Two lifting chains have their fixed ends on an anchor plate. This part carries that plate between the two side walls of the machine's body. Distances are from the chassis' rear face, heights from the floor.

- The walls' inner faces stand 330 mm either side of the middle.
- The anchor plate lies on it at height 900 mm, from 330 mm forward.
- Two M12 screws hold the plate, 30 mm either side of the middle and 368 mm from the rear. They reach 20 mm in.
- The chains pull the plate up with 12.7 kN in all, at 412 mm. Their nuts, below the plate, come back to 401 mm.
- Indoors, painted.
- Two a year.

The pull acts in front of the screws, so the plate pries on its rear edge. About that edge, 12.7 kN × 82 mm / 38 mm = 27 kN, or 14 kN a screw. The part must resist bending, twist and thread pull together, which favours a solid bar over a tube with inserts.

I saw 50 mm square bar in S355 to 660 mm and weld it between the walls. Bending at the screws is 6.35 kN × 300 mm = 1.9 kN m. With the threaded holes taken off, that gives about 113 MPa, a third of yield. The offset pull twists each half with 360 N m, which adds 14 MPa of shear.

The two M12 threads are blind and 24 mm deep, a little more than the screws reach. The front face at 380 mm leaves 21 mm to the chain nuts.

The model, in OpenSCAD:

```openscad
// Mast tie. The origin is the middle of its top face, 355 forward of the chassis' rear face and 900 above the floor; y points forward and z up.

$fn = 96;

SIDE_X = 330;
TIE_Y = 355;
TIE_W = 50;
TIE_SCREW_X = 30;
TIE_SCREW_Y = 368;
SIDES = [1, -1];  // right, left
PITCH = 1.75;  // M12
TAP_DRILL = 10.2;
THREAD = 24;  // depth of a blind thread
eps = 0.01;

// A blind hole along -z that ends in the drill's point.
module drilled(d, depth) {
    rotate_extrude()
        polygon([[0, -depth - 0.3 * d], [d / 2, -depth], [d / 2, eps], [0, eps]]);
}

// A blind thread along -z, drilled three pitches deeper.
module tapped(d, depth = THREAD) {
    translate([0, 0, -depth])
        cylinder(d = d, h = depth + eps);
    drilled(TAP_DRILL, depth + ceil(3 * PITCH));
}

difference() {
    translate([-SIDE_X, -TIE_W / 2, -TIE_W])
        cube([2 * SIDE_X, TIE_W, TIE_W]);
    for (s = SIDES)
        translate([s * TIE_SCREW_X, TIE_SCREW_Y - TIE_Y, 0])
            tapped(12);
}
```
